- Guides a sprung friction pad that keeps a telescopic mast from dropping when its clamp is loose.
- It stands on the front face of the outer mast, a 40 mm square steel tube with corners of 3 mm radius. Datum: that face, y = 0, forward positive.
- The pad, 13.7 mm in diameter and 12 mm long, rubs on the inner tube at y = -5 mm.
- Behind the pad a spring, 13 mm outside diameter, is held at 19 mm length and pushes with about 170 N, 24 N/mm.
- An M16 set screw, 16 mm long, backs the spring and must be adjustable from the front as the pad wears.
- Leads hang 98 mm in front of the mast.
- Outdoor damp. Two a year.

The length follows from what it holds: 7 mm of the pad, 19 mm of spring and 16 mm of screw make 42 mm. The screw then ends flush, and 56 mm stay free to the leads.

One 14 mm bore runs right through. It guides the pad with 0.3 mm play and is also the tapping size for M16, so a single drill serves both. The thread is 20 mm deep, 4 mm more than the screw. Turning the screw in by that much takes up pad wear.

The boss is turned from S235 bar, which welds readily to the mast. At 26 mm outside diameter it leaves 5 mm of wall over the thread, and 4 mm of flat tube on each side for the weld.

CAD program (CadQuery, mm):

```python
"""Drag boss. Origin at the middle of its foot on the mast; z points forward, as y does in the brief."""

import cadquery as cq

DRAG_BOSS = (26, 42)
DRAG_BORE = 14
DRAG_THREAD = 16
DRAG_TAP = 20

result = (
    cq.Workplane("XY")
    .circle(DRAG_BOSS[0] / 2)
    .extrude(DRAG_BOSS[1])
    .faces(">Z")
    .edges()
    .chamfer(1)
    .faces(">Z")
    .workplane()
    .cboreHole(DRAG_BORE, DRAG_THREAD, DRAG_TAP)
)
```
